The central pinion of a 5:1 planetary stage takes 2.6 N m from a steel input hub and shares it among three planets of 27 teeth, module 0.6 and 20 degrees, whose axes lie 13.5 mm from its own. From the hub's end face the planets occupy 2.9 to 10.9 mm, and the planet carrier's floor follows at 11.5 mm. On the other side the hub is 15 mm in diameter with an 8 H7 bore, in which the motor's shaft may come within 10 mm of that face; the drive reverses often, runs in grease at 3,000 rpm, and is needed 400 times a year.

The centre distance gives 2 x 13.5 / 0.6 = 45 teeth for the pair, so the sun has 18. That is just above the 17 at which 20 degree teeth begin to be undercut. Each mesh carries 2.6 / (3 x 0.0054) = 160 N. Each tooth meets a planet 3 x (1 - 1/5) = 2.4 times a turn, so I hob them in 16MnCr5 and case-harden them.

The toothed part is 10.7 mm long. It covers all but 0.2 mm of the planets' width and stays 0.8 mm off the carrier's floor. The shank is ground to 8.03 mm, below the 9.3 mm root circle, so the hob runs out freely and the teeth's end stops against the hub. At the loosest fit it is still 0.010 mm tight, which gives about 98 MPa and roughly 10 N m with friction of 0.12. Its 9.5 mm length stops short of the motor's shaft.

The part in FreeCAD (millimetres):

```python
"""Sun. z = 0 is the teeth's free end, next to the carrier's floor; the hub's end face lies at z = SUN_W, and the shank runs on up into the hub."""

import math
import FreeCAD as App
import Part
from FreeCAD import Vector

LEAD_IN = 0.5
MODULE, PRESSURE_ANGLE, BACKLASH = 0.6, 20, 0.02
SUN_TEETH = 18
SUN_W = 10.7
SUN_SHANK_L = 9.5
SUN_SHANK_D = 8.03
SIDES = (-1, 1)


def rims(part, *places):
    """The round edges about z at these (diameter, z)."""
    return [e for e in part.Edges if isinstance(e.Curve, Part.Circle) for d, z in places
            if abs(2 * e.Curve.Radius - d) < 1e-3 and (e.Curve.Center - Vector(0, 0, z)).Length < 1e-3]


def polar(r, angle):
    return Vector(r * math.cos(angle), r * math.sin(angle), 0)


def flank(teeth, inner, outer, backlash, points=3):
    """Points from the foot to the top of an involute flank, as (radius, angle from the tooth's middle)."""
    pressure = math.radians(PRESSURE_ANGLE)
    base = MODULE * teeth / 2 * math.cos(pressure)
    half = (math.pi / 2 - backlash / MODULE) / teeth + math.tan(pressure) - pressure
    foot = max(inner, base)
    radii = [foot + (outer - foot) * k / (points - 1) for k in range(points)]
    return [(r, half - math.tan(math.acos(base / r)) + math.acos(base / r)) for r in radii]


def gear_outline(teeth, inner, outer, backlash):
    """Involute teeth between two radii, the first on +x."""
    points, step = flank(teeth, inner, outer, backlash), 2 * math.pi / teeth
    (foot, wide), (_, narrow) = points[0], points[-1]
    edges = []
    for k in range(teeth):
        for side in SIDES:
            edges.append(Part.Arc(*[polar(r, k * step + side * a) for r, a in points]).toShape())
            if foot > inner:
                edges.append(Part.makeLine(polar(inner, k * step + side * wide), polar(foot, k * step + side * wide)))
        edges.append(Part.Arc(*[polar(outer, k * step + a) for a in (-narrow, 0, narrow)]).toShape())
        edges.append(Part.Arc(*[polar(inner, k * step + a) for a in (wide, step / 2, step - wide)]).toShape())
    return Part.Face(Part.Wire(Part.sortEdges(edges)[0]))


def spur(teeth):
    return gear_outline(teeth, MODULE * (teeth / 2 - 1.25), MODULE * (teeth / 2 + 1), BACKLASH)


sun = spur(SUN_TEETH).extrude(Vector(0, 0, SUN_W))
shank = Part.makeCylinder(SUN_SHANK_D / 2, SUN_SHANK_L, Vector(0, 0, SUN_W))
sun = sun.fuse(shank).removeSplitter()
sun = sun.makeChamfer(LEAD_IN, rims(sun, (SUN_SHANK_D, SUN_W + SUN_SHANK_L)))

result = sun
Part.show(result)
```
